This member closes the end of a small vehicle's steel frame and carries the bumper below it. Two 25.4 mm square rails, centred 84 mm either side of the centre line, end flat against its inner face, with their tops level with its own. Six M6 screws clamp down through it into the bumper's top, 19.8 mm beyond the rails' ends, at ±84, ±132 and ±155 mm; they also hold panel feet and sensor brackets on its upper side. The bumper's face lies 78 mm beyond the rails' ends. When the vehicle drives against a post, up to 1,200 N comes in at one end of the bumper, 77 mm below the frame's top. It lives outdoors, and 120 are needed yearly.

Rectangular S355 tube, 50.8 × 25.4 × 1.6 mm, laid flat, matches the rails in height and is deepest in the direction of the blow. With 1,200 N at the outermost screw, 58 mm beyond the rail, it bends with 70 N m on about 2,950 mm³, or 24 MPa. The force acts 65 mm below its middle and twists it with 78 N m, which adds about 21 MPa of shear.

At 336 mm it reaches 13 mm past the last screws. Its outer face stays 27 mm behind the bumper's.

Screws that clamp across a hollow tube would crush its walls. So six 11.2 mm holes go through both walls for welded-in sleeves, and each is chamfered by 1.2 mm so that the weld can be dressed flush under the feet and the bumper.

The part in CadQuery (millimetres):

```python
"""Bumper bar. The origin is the tube's middle; y runs along it, x toward the rails and z up."""

import cadquery as cq

TUBE = 25.4
TUBE_WALL = 1.6
TUBE_R = 2.5
BAR_W = 50.8
SLEEVE_HOLE = 11.2
WELD_CHAMFER = 1.2
TOP_RAIL_X = 84
BAR_L = 336
BAR_SCREW = 31
SENSOR_X = 143.5
SENSOR_SCREW = 11.5
BAR_HOLES = [s * x for s in (1, -1) for x in (TOP_RAIL_X, SENSOR_X - SENSOR_SCREW, SENSOR_X + SENSOR_SCREW)]


def tube(length, w=TUBE, wall=TUBE_WALL):
    """A length of tube along y."""
    section = cq.Workplane("XY").box(w, length, TUBE).edges("|Y").fillet(TUBE_R)
    bore = cq.Workplane("XY").box(w - 2 * wall, length, TUBE - 2 * wall).edges("|Y").fillet(TUBE_R - wall)
    return section.cut(bore)


def sleeve_holes(body, places):
    """Through both walls, each with a chamfer for a weld that is dressed flush."""
    for s in (1, -1):
        wall_face = cq.Plane(origin=(0, 0, s * TUBE / 2), xDir=(1, 0, 0), normal=(0, 0, s))
        body = (
            body.copyWorkplane(cq.Workplane(wall_face))
            .pushPoints([(x, s * y) for x, y in places])
            .cskHole(SLEEVE_HOLE, SLEEVE_HOLE + 2 * WELD_CHAMFER, 90, depth=2 * TUBE_WALL)
        )
    return body


BAR_SCREWS = [(BAR_SCREW - BAR_W / 2, y) for y in BAR_HOLES]


def make_bumper_bar():
    return sleeve_holes(tube(BAR_L, BAR_W), BAR_SCREWS)


result = make_bumper_bar()
```
